Lower housing of a turbomolecular pump, 3,000 a year. Heights from the floor, angles from the connector.

- Upper housing: 107 mm bore, seated at 60, 2.5 mm O-ring cord; six M4 screws (30°, every 60°) and four 6 mm dowels (±15°, ±135°), radius 61.5; two M4 jacking screws to lift it off (±82°), radius 63.
- Stator stack: stands at 88, radius 50.1 to 52, centred by a 104.1 mm skirt.
- Bearing housing: 46 mm pilot, seat at 73; three M4 screws from below (60°, every 120°), radius 28.5.
- Motor stator: 48 mm, from 46 to 66.
- In the motor room's roof at 46: M4 earth screw (-30°), 3.2 mm thermistor (30°), two M4 posts that hold the leads (±45°), radius 28.5.
- Bearing carrier: 65 mm spigot, seat at 9; four M4 screws (45°, every 90°), radius 39.
- Connector: 13 mm body, axis at 43.5, M3 screws on an 18.3 mm square.
- Gas leaves at 208°, vent air enters at 28°, at 80.5.
- Purge plug: M10x1.
- Brazed stainless water loop at 45, in full contact.

Holds vacuum; sheds 150 W to air or water.

Full contact with the water loop decides the process: A356 is gravity die cast round the loop and shrinks onto it as it cools. Stainless outlasts the pour.

Eighteen fins run along the axis so that they draw from the die with 2° of draft. Most are about 15 mm deep at the floor. The metal between the motor room's roof at 46 and the bearing seat at 73 grips the motor stator over its whole 20 mm, so its heat passes straight into the casting.

Air alone does not shed the 150 W. The casting has about 0.045 m² of outer surface; at 40 K over the room that gives some 18 W to still air (10 W/m²K) and 90 W to a fan (50 W/m²K). The brief allows air or water, and the water loop meets it; for full load the water must run. A litre a minute takes the 150 W and warms by 2 K. The tube, 6 mm with a 1 mm wall, has some 0.0016 m² of inner surface in the casting: at 6000 W/m²K the heat enters the water across 16 K, and the stainless wall adds 5 K. The casting round the tube stays about 21 K over the water.

On top, a pan with its floor at 81 collects the gas. A slot 12 mm wide and 14 mm deep leads it out at 208°, and a narrower one lets vent air in at 28°.

The spigot is 106.96 mm across. Its groove leaves 1.9 mm for the 2.5 mm cord, a squeeze of 24 per cent. The seats for motor, bearing housing and carrier are bored to H7 after casting.

The model, in CadQuery:

```python
"""Base."""

from math import cos, radians, sin, tan

import cadquery as cq

SEAM = 60  # the envelope stands on the base's flange
DECK = 88  # rim on top of the base, datum of rotor and stator stack
M4_CLEAR = 4.5
M3_HOLE, M4_HOLE = (2.5, 8, 3, 7), (3.3, 9.5, 4, 8.2)  # drill, depth, thread, depth
BORE_R = 53.5
THROAT_R = 50.1
BASE_TURN, BASE_FLANGE_R, BASE_FLANGE_T, CORE_R, BASE_DRAFT = -28, 70, 3, 49, 2
UNDER = SEAM - BASE_FLANGE_T
LABEL_Z, PAD_Z, PAD_X, PAD_W, FLAT_Y = 23, 29, 66, 36, 55.5
BASE_OUTLINE = [(64.5, 0), (66.5, LABEL_Z), (67.5, UNDER)]
BASE_FINS = {0: 4, 19: 4, 37: 2.6, 53: 4, 70: 4, 104: 5, 122: 4, 140: 4, 160: 4, 180: 4}  # angle: width at the foot
GAP_TOPS = {0: PAD_Z, 104: PAD_Z, 122: LABEL_Z, 140: LABEL_Z, 160: LABEL_Z}  # gaps that end under the connector, the water ports and the label pad
SHORT_FIN, SHORT_FIN_R = 37, 58
PLUG_Z = 43.5
PLUG_HOLE = 13
PLUG_PITCH = 18.3
PLUG_PLATE = 24
PURGE_X, PURGE_Y, PURGE_Z, PURGE_M, PURGE_SEAT = 9, 52.5, 23.5, 10, 16.5
WATER_X, WATER_Y, WATER_Z, NICHE_Y, NICHE_R = -15, 60, 45, 53, 11
SCREW_R, SCREW_SEAT, SCREW_ANGLES = 61.5, 7.5, range(30, 360, 60)
SPIGOT_R, MAIN_GROOVE = BORE_R - 0.02, (51.6, 64, 67.4)
PIN_D = 6
PIN_L = 20
PIN_ANGLES = (-135, -15, 15, 135)
JACK_R = 63
JACK_ANGLES = (-82, 82)
COVER_R = 44
COVER_Z = 9
COVER_SCREW_R = 39
COVER_ANGLES = range(45, 360, 90)
ROOM_R = 32.5
MOTOR_R = 24
STACK_Z = 46
STACK_H = 20
ROOF_R, HOUSING_ANGLES, SENSOR_ANGLE, EARTH_ANGLE = 28.5, range(60, 360, 120), 30, -30  # holes through the motor room's roof
PLUG_DEPTH, ROOF_THREAD = 35, 11.5
PAN_Z = 81  # floor of the ring in which the gas gathers under the last disc
EXHAUST, VENT_SLOT = (44, 12, 14), (49, 5, 9.5)  # slots in the deck: radius of the round end's centre, width, depth
POST_ANGLES = (-45, 45)
PORT_AF = 17
PORT_L = 16
TUBE_D, TUBE_BEND, TUBE_LEG, TUBE_END, TUBE_SOCKET = 6, 9, 9, 7, 4
TUBE_Y = WATER_Y - PORT_L + TUBE_SOCKET
TUBE_RUN = [(90, TUBE_LEG), (-90, 2 * (TUBE_Y - TUBE_END - 2 * TUBE_BEND)), (-90, TUBE_LEG), (90, TUBE_END)]  # each bend and the straight after it
GLAND_W, GLAND_H = 2, 1.15
PURGE_THREAD = 15
BEARING_W = 7
UPPER_Z = 75
HOUSING_R = 32.5
HOUSING_H = 8.5
PILOT_R = 23
SHIM_T = 0.5
HOUSING_TOP = UPPER_Z + BEARING_W
SHIM_Z = HOUSING_TOP - HOUSING_H - SHIM_T
NEST_R = 52
NEST_H = 1.5


def polar(r, angle):
    return r * cos(radians(angle)), r * sin(radians(angle))


def slope(run, angle):
    return run * tan(radians(angle))


def groove(r, floor, start, end):
    return [(r, start), (floor, start), (floor, end), (r, end)]


def turned(outline):
    return cq.Workplane("XZ").polyline(outline).close().revolve(360, (0, 0, 0), (0, 1, 0))


def drilled(d, depth, thread=None, thread_depth=0):
    """The room of a drilled or tapped hole, from z = 0 down."""
    mouth = [(d / 2, -thread_depth), (thread / 2, -thread_depth), (thread / 2, 0.1)] if thread else [(d / 2, 0.1)]
    return turned([(0, 0.1), (0, -depth - slope(d / 2, 20)), (d / 2, -depth), *mouth])


def port(m, seat, depth):
    """The room of a spot face at z = 0, an O-ring gland and a hole."""
    return turned([(0, -depth), (m / 2, -depth), (m / 2, -GLAND_H), (m / 2 + GLAND_W, -GLAND_H), (m / 2 + GLAND_W, 0), (seat / 2, 0), (seat / 2, 6), (0, 6)])


def facing(angle, r, z, aside=0):
    """A place at radius r whose z axis points outward."""
    return cq.Location((0, 0, 0), (0, 0, 1), angle) * cq.Location((r, aside, z), (0, 1, 0), 90)


def placed(tool, *places):
    """The tool at each of the points or locations."""
    return cq.Workplane("XY").pushPoints(places).eachpoint(lambda place: tool.val().moved(place))


BASE_BORE = [(COVER_R + 0.5, 0), (COVER_R + 0.5, COVER_Z), (ROOM_R + 2.7, COVER_Z), (ROOM_R + 2.7, COVER_Z + 1.5), (ROOM_R, COVER_Z + 1.5), (ROOM_R, STACK_Z),
             (MOTOR_R + 0.3, STACK_Z), (MOTOR_R, STACK_Z + 0.6), (MOTOR_R, STACK_Z + STACK_H), (PILOT_R, STACK_Z + STACK_H), (PILOT_R, SHIM_Z)]
BASE_PAN = [(THROAT_R, DECK), (THROAT_R, PAN_Z), (HOUSING_R + 0.5, PAN_Z), (HOUSING_R + 0.5, SHIM_Z)]
BASE_NEST = [(NEST_R, DECK), (NEST_R, DECK - NEST_H - 0.5), (SPIGOT_R - 0.5, DECK - NEST_H - 0.5), (SPIGOT_R, DECK - NEST_H - 1)]
PLUG_AT, PURGE_AT = facing(0, PAD_X, PLUG_Z), facing(-90, PURGE_Y, PURGE_Z, PURGE_X)
EARTH_AT, SENSOR_AT = [polar(ROOF_R, a) for a in (EARTH_ANGLE, SENSOR_ANGLE)]
HOUSING_SCREWS, PINS = [polar(ROOF_R, a) for a in HOUSING_ANGLES], [polar(SCREW_R, a) for a in PIN_ANGLES]
POSTS = [polar(ROOF_R, a) for a in POST_ANGLES]
PLUG_SCREWS = [PLUG_AT * cq.Location((x * PLUG_PITCH / 2, y * PLUG_PITCH / 2, 0)) for x in (-1, 1) for y in (-1, 1)]
WATER_PORTS = [facing(90 * side, WATER_Y, WATER_Z, -side * WATER_X) for side in (-1, 1)]


def fin_gap(a, b):
    """The drafted room between the base's fins at angles a and b."""
    top = GAP_TOPS.get(a, UNDER)
    sections = []
    for z in (0, top):
        grow, corners = slope(z, BASE_DRAFT), []
        for angle, side in ((a, 1), (b, -1)):
            flank = side * (BASE_FINS[angle] / 2 + grow)
            floor = (FLAT_Y + grow - flank * cos(radians(angle))) / sin(radians(angle)) if a < 90 < b else CORE_R + grow
            corners += [cq.Vector(*polar(r, angle)) + cq.Vector(*polar(flank, angle + 90)) for r in (floor, 80)[::side]]
        section = cq.Sketch().polygon([*corners, corners[0]]).vertices().fillet(2)
        sections.append(section.moved(cq.Location((0, 0, z))))
    return cq.Workplane("XY").placeSketch(*sections).loft(ruled=True)


def base_body():
    """The cast outside under the flange: fins, flats, label pad, connector pad."""
    gaps = (
        cq.Workplane("XZ")
        .polyline([(SHORT_FIN_R, 0), (80, 0), (80, UNDER), (BASE_OUTLINE[-1][0] + 0.5, UNDER)])
        .close()
        .extrude(5, both=True)
        .rotate((0, 0, 0), (0, 0, 1), SHORT_FIN)
    )
    for a, b in zip(BASE_FINS, list(BASE_FINS)[1:]):
        gaps = gaps.union(fin_gap(a, b))
    foot = PAD_W / 2 - slope(UNDER - PAD_Z, BASE_DRAFT)
    pad = (
        cq.Workplane("YZ", origin=(CORE_R, 0, 0))
        .polyline([(-foot, PAD_Z), (foot, PAD_Z), (PAD_W / 2, UNDER), (-PAD_W / 2, UNDER)])
        .close()
        .extrude(PAD_X - CORE_R)
    )
    return (
        turned([(0, 0), *BASE_OUTLINE, (0, UNDER)])
        .edges("<Z")
        .fillet(2)
        .cut(gaps)
        .cut(gaps.mirror("XZ"))
        .union(pad)
    )


def water_niche():
    """The pocket, open to the rear, in which the hexagon of a water port stands."""
    return (
        cq.Workplane("XZ", origin=(WATER_X + NICHE_R - 50 / 2, -NICHE_Y, WATER_Z))
        .placeSketch(cq.Sketch().rect(50, 2 * NICHE_R).vertices().fillet(6))
        .extrude(16, taper=-BASE_DRAFT)
    )


def tube_path():
    heading = 90
    path = cq.Workplane("XY", origin=(WATER_X, -TUBE_Y, WATER_Z)).moveTo(0, 0).line(0, TUBE_END)
    for angle, length in TUBE_RUN:
        (x0, y0), (x1, y1) = polar(TUBE_BEND, heading), polar(TUBE_BEND, heading + angle)
        heading += angle
        path = path.tangentArcPoint((x0 + x1, y0 + y1)).line(*polar(length, heading))
    return path


def water_loop():
    """The room that tube and ports take in the base."""
    tube = cq.Workplane("XZ", origin=(WATER_X, -TUBE_Y, WATER_Z)).circle(TUBE_D / 2).sweep(tube_path())
    hexagon = cq.Workplane("XY").polygon(6, PORT_AF / cos(radians(30))).extrude(-PORT_L)
    return tube.union(placed(hexagon, *WATER_PORTS))


part = base_body()
part = part.cut(
    cq.Workplane("XY")
    .box(5, 2 * PAD_W, UNDER - PAD_Z + 1, centered=(False, True, False))
    .translate((PAD_X, 0, PAD_Z - 1))
)
part = part.union(turned([(0, UNDER), (BASE_FLANGE_R, UNDER), (BASE_FLANGE_R, SEAM), (SPIGOT_R, SEAM), *groove(SPIGOT_R, *MAIN_GROOVE), *BASE_NEST[::-1], (0, DECK)]))
part = part.cut(water_niche()).cut(water_niche().mirror("XZ")).cut(water_loop())
part = part.cut(turned([(0, 0), *BASE_BORE, *BASE_PAN[::-1], (0, DECK)]))

for angle, (r, width, depth) in ((180, EXHAUST), (0, VENT_SLOT)):
    slot = (
        cq.Workplane("XY", origin=(BORE_R, 0, DECK))
        .slot2D(2 * (BORE_R - r) + width, width)
        .extrude(-depth)
        .rotate((0, 0, 0), (0, 0, 1), angle - BASE_TURN)
    )
    part = part.cut(slot)

part = part.cut(placed(port(PLUG_HOLE, PLUG_PLATE, 5), PLUG_AT)).cut(placed(drilled(PLUG_HOLE, PLUG_DEPTH), PLUG_AT))
part = part.cut(placed(drilled(*M3_HOLE), *PLUG_SCREWS))
part = part.cut(placed(port(PURGE_M, PURGE_SEAT, PURGE_THREAD + 2), PURGE_AT)).cut(placed(drilled(PURGE_M - 1, 28), PURGE_AT))

screw_room = turned([(0, 0), (SCREW_SEAT / 2, 0), (SCREW_SEAT / 2, UNDER), (M4_CLEAR / 2, UNDER), (M4_CLEAR / 2, SEAM), (0, SEAM)])
part = part.cut(placed(screw_room, *[polar(SCREW_R, a) for a in SCREW_ANGLES]))
part = part.cut(placed(drilled(*M4_HOLE), *[cq.Location((*polar(COVER_SCREW_R, a), COVER_Z), (1, 0, 0), 180) for a in COVER_ANGLES]))

part = part.cut(cq.Workplane("XY").pushPoints(HOUSING_SCREWS).circle(M4_CLEAR / 2).extrude(DECK))
part = part.cut(cq.Workplane("XY").pushPoints([EARTH_AT, SENSOR_AT, *POSTS]).circle(M4_HOLE[0] / 2).extrude(DECK))
part = part.cut(
    cq.Workplane("XY", origin=(0, 0, STACK_Z))
    .pushPoints([EARTH_AT, *POSTS])
    .circle(M4_HOLE[2] / 2)
    .extrude(ROOF_THREAD)
)
part = part.cut(
    cq.Workplane("XY", origin=(0, 0, UNDER))
    .pushPoints([polar(JACK_R, a) for a in JACK_ANGLES])
    .circle(M4_HOLE[2] / 2)
    .extrude(BASE_FLANGE_T)
)
part = part.cut(placed(drilled(PIN_D - 0.2, PIN_L / 2 + 1, PIN_D, PIN_L / 2), *[(*pin, SEAM) for pin in PINS]))

result = part
```
